A fin of an underwater vehicle is turned by a servo through a pair of gears, and this is the gear on the fin's shaft. It runs dry inside the hull; 80 a year. Heights run outward from the shaft's inner end.
- Servo gear: 20 teeth, module 1, 20°, face from 0 to 7, centres 30 apart.
- Torque at the fin: 2 N·m rated, 6 peak.
- Shaft: Ø8.97 from 0 to 18, then a shoulder rising to Ø12. A flat 1 deep, from 8 to 17, faces forward.
- A thrust washer, Ø16.8, runs on this part's outer end, at 18.
- End stop: a notch 19 wide in the carrier below height -1, aft of the shaft. A Ø4 spring pin, carried by this part 15 from the axis, must meet its sides at ±30°.
- It is fitted and tightened from the front, inside the hull.

Centres of 30 with a 20-tooth gear leave 40 teeth, a ratio of 2. At 6 N·m the tooth force is 6 / 0.020 = 300 N. On a 7 mm face that bends a tooth at about 110 MPa, which C360 brass carries. Brass also cuts cleanly and runs without much grease. The teeth are cut 0.1 thin for backlash.

A Ø24 hub rises to 18 and gives the thrust washer its face. The bore is Ø9 with a small countersink, so that the gear stops on the shaft's shoulder. An M5 set screw at height 12.5 points forward and presses on the flat, where a key can reach it.

Opposite, a Ø4 hole through the web holds the stop pin at radius 15, between hub and teeth. The blank is turned and reamed before the teeth are hobbed, so they run true to the bore.

The model, in FreeCAD:

```python
"""Follower gear."""

import math
import FreeCAD as App
import Part
from FreeCAD import Vector

MODULE = 1
FOLLOWER_TEETH = 40
BACKLASH = 0.1
GEAR_FACE = 7
HUB_D = 24
HUB_TOP = 18
SET_SCREW_AT = 12.5
GEAR_BORE = 9
GEAR_MOUTH = 9.6
STOP_PIN_AT = 15
SPRING_PIN_D = 4


def gear_outline(teeth):
    """Involute teeth of 20 degrees, the first on +x."""
    pitch_r = MODULE * teeth / 2
    base, root, tip = pitch_r * math.cos(math.radians(20)), pitch_r - 1.25 * MODULE, pitch_r + MODULE
    involute = lambda r: math.tan(math.acos(min(base / r, 1))) - math.acos(min(base / r, 1))
    half = lambda r: (math.pi * MODULE / 2 - BACKLASH) / (2 * pitch_r) + involute(pitch_r) - involute(r)
    point = lambda r, k, side: Vector(r * math.cos(2 * math.pi * k / teeth + side * half(r)), r * math.sin(2 * math.pi * k / teeth + side * half(r)), 0)
    radii = [root + (tip - root) * k / 5 for k in range(6)]

    def flank(points):
        curve = Part.BSplineCurve()
        curve.interpolate(points)
        return curve.toShape()

    edges = []
    for k in range(teeth):
        edges.append(flank([point(r, k, -1) for r in radii]))
        edges.append(Part.Arc(point(tip, k, -1), point(tip, k, 0), point(tip, k, 1)).toShape())
        edges.append(flank([point(r, k, 1) for r in reversed(radii)]))
        edges.append(Part.Arc(point(root, k, 1), point(root, k + 0.5, 0), point(root, k + 1, -1)).toShape())
    return Part.Face(Part.Wire(edges))


gear = gear_outline(FOLLOWER_TEETH).extrude(Vector(0, 0, GEAR_FACE))
gear = gear.fuse(Part.makeCylinder(HUB_D / 2, HUB_TOP)).removeSplitter()

# bore, with a 90 degree countersink at the top of the hub
mouth_depth = (GEAR_MOUTH - GEAR_BORE) / 2
gear = gear.cut(Part.makeCylinder(GEAR_BORE / 2, HUB_TOP))
gear = gear.cut(Part.makeCone(GEAR_BORE / 2, GEAR_MOUTH / 2, mouth_depth, Vector(0, 0, HUB_TOP - mouth_depth)))

# set screw, from the +x side of the hub into the bore
gear = gear.cut(Part.makeCylinder(5 / 2, HUB_D / 2, Vector(0, 0, SET_SCREW_AT), Vector(1, 0, 0)))

# stop pin
gear = gear.cut(Part.makeCylinder(SPRING_PIN_D / 2, GEAR_FACE, Vector(-STOP_PIN_AT, 0, 0)))

result = gear
Part.show(result)
```
